Each carriage of an indexing conveyor needs a body that joins its rollers, the customer's fixture and the bracket by which it is pulled.

- Datum: above the rail's centreline, midway along the carriage; x along the travel, y toward the inside of the loop.
- Carriages follow each other every 101.6 mm.
- Four roller studs, M8 with an 8 mm shank, come from below and reach 13.5 mm above the underside, at (±19, 23.5) and (±25.86, -25.42). Their nuts have 17 mm flanges and are 6 mm high. Nothing may stand above the top.
- Fixture on top: 5 mm dowels at (±42.5, 0), M4 screws at (±42.5, ±25).
- The pulling bracket bears on a face at y = 40, with M5 screws at x = ±33, 7 mm above the underside.
- Outer edge, same height: M4 at x = -10, 0 and 10; M5 at x = ±40.
- Carries 3 kg, and a 200 N push at its edge.
- 1,440 a year.

The holes decide this part. The load is small: 200 N at a corner acts no more than 34 mm from the nearest stud. What matters is that the four studs and two dowels sit true to each other, so I mill it from sawn 6061 plate and ream those six holes in one set-up, then anodise it with the dowel holes plugged, as the layer would take up to about 0.01 mm of their 0.012 mm tolerance.

It is 96 mm long. That leaves 3 mm of metal outside the dowel holes and a 5.6 mm gap to the next carriage. Its width of 80 mm puts the inner edge on the bracket's face.

The thickness of 14 mm comes from the studs, which end 0.5 mm below the top, and the edge threads. Each nut lies in a counterbore 19 mm wide and 7.5 mm deep, below the top, with 6.5 mm of plate left under it. An M5 thread at mid-thickness keeps 4.5 mm above and below. The edge threads are 9 mm deep and end short of the fixture's holes.

The part in FreeCAD (millimetres):

```python
"""Carriage plate. z = 0 is its top; the underside lies at z = -14."""

from math import cos, radians, sin
import FreeCAD as App
import Part
from FreeCAD import Vector

THREAD_PITCH = {4: 0.7, 5: 0.8, 6: 1, 8: 1.25, 12: 1.75}
LEAD_IN = 0.5
DOWEL_D = 5
PLATE_L = 96
PLATE_W = 80
PLATE_T = 14
ROLLER_Y, INNER_SPAN, OUTER_SPAN = 23.5, 38, 48.5
ECCENTRIC, LOBE_ANGLE = 2.5, 50  # the outer studs are eccentric: as set, each roller's axis lies 2.5 from its stud's, at 50 degrees to x, toward the rail and the plate's middle
STUD_D = 8
NUT_BORE_D = 19
NUT_BORE_DEPTH = 7.5
FIXTURE_SPAN, FIXTURE_WIDTH = 85, 50
EDGE_M4_PITCH, EDGE_M5_SPAN, EDGE_DEPTH = 10, 80, 9
BAR_SCREW_SPAN = 66
DOWN = Vector(0, 0, -1)
BOTH = (-1, 1)


def polar(radius, angle):
    return radius * cos(radians(angle)), radius * sin(radians(angle))


INNER_STUDS = [(s * INNER_SPAN / 2, ROLLER_Y) for s in BOTH]
LOBE_X, LOBE_Y = polar(ECCENTRIC, LOBE_ANGLE)
OUTER_STUDS = [(s * (OUTER_SPAN / 2 + LOBE_X), -ROLLER_Y - LOBE_Y) for s in BOTH]
FIXTURE_DOWELS = [(s * FIXTURE_SPAN / 2, 0) for s in BOTH]
FIXTURE_HOLES = [(a * FIXTURE_SPAN / 2, b * FIXTURE_WIDTH / 2) for a in BOTH for b in BOTH]
EDGE_M4 = [k * EDGE_M4_PITCH for k in (-1, 0, 1)]
EDGE_M5 = [s * EDGE_M5_SPAN / 2 for s in BOTH]
BAR_SCREWS = [s * BAR_SCREW_SPAN / 2 for s in BOTH]


def core_depth(d, depth):
    """How deep the tap drill goes under a thread of that depth."""
    return depth + 2.5 * THREAD_PITCH[d]


def tapped_hole(d, depth):
    """A blind tapped hole, from z = 0 downward."""
    thread = Part.makeCylinder(d / 2, depth, Vector(0, 0, 0), DOWN)
    core = Part.makeCylinder((d - THREAD_PITCH[d]) / 2, core_depth(d, depth), Vector(0, 0, 0), DOWN)
    return thread.fuse(core).removeSplitter()


def on_edge(side, xs):
    turn = App.Rotation(Vector(1, 0, 0), -90 * side)
    return [App.Placement(Vector(x, side * PLATE_W / 2, -PLATE_T / 2), turn) for x in xs]


def drill(d, depth, points):
    return [Part.makeCylinder(d / 2, depth, Vector(x, y, 0), DOWN) for x, y in points]


m4, m5 = tapped_hole(4, EDGE_DEPTH), tapped_hole(5, EDGE_DEPTH)
part = Part.makeBox(PLATE_L, PLATE_W, PLATE_T, Vector(-PLATE_L / 2, -PLATE_W / 2, -PLATE_T))
studs = INNER_STUDS + OUTER_STUDS
part = part.cut(drill(NUT_BORE_D, NUT_BORE_DEPTH, studs))
part = part.cut(drill(STUD_D, PLATE_T, studs))
rims = [e for e in part.Edges
        if abs(e.CenterOfMass.z) < 1e-4 or abs(e.CenterOfMass.z + PLATE_T) < 1e-4]
part = part.makeChamfer(LEAD_IN, rims)

holes = drill(DOWEL_D, PLATE_T, FIXTURE_DOWELS)  # H7, to locate the customer's fixture
holes += drill(4, PLATE_T, FIXTURE_HOLES)  # M4, to hold it
holes += [m4.transformed(p.toMatrix()) for p in on_edge(-1, EDGE_M4)]
holes += [m5.transformed(p.toMatrix()) for p in on_edge(-1, EDGE_M5) + on_edge(1, BAR_SCREWS)]

result = part.cut(holes)
Part.show(result)
```
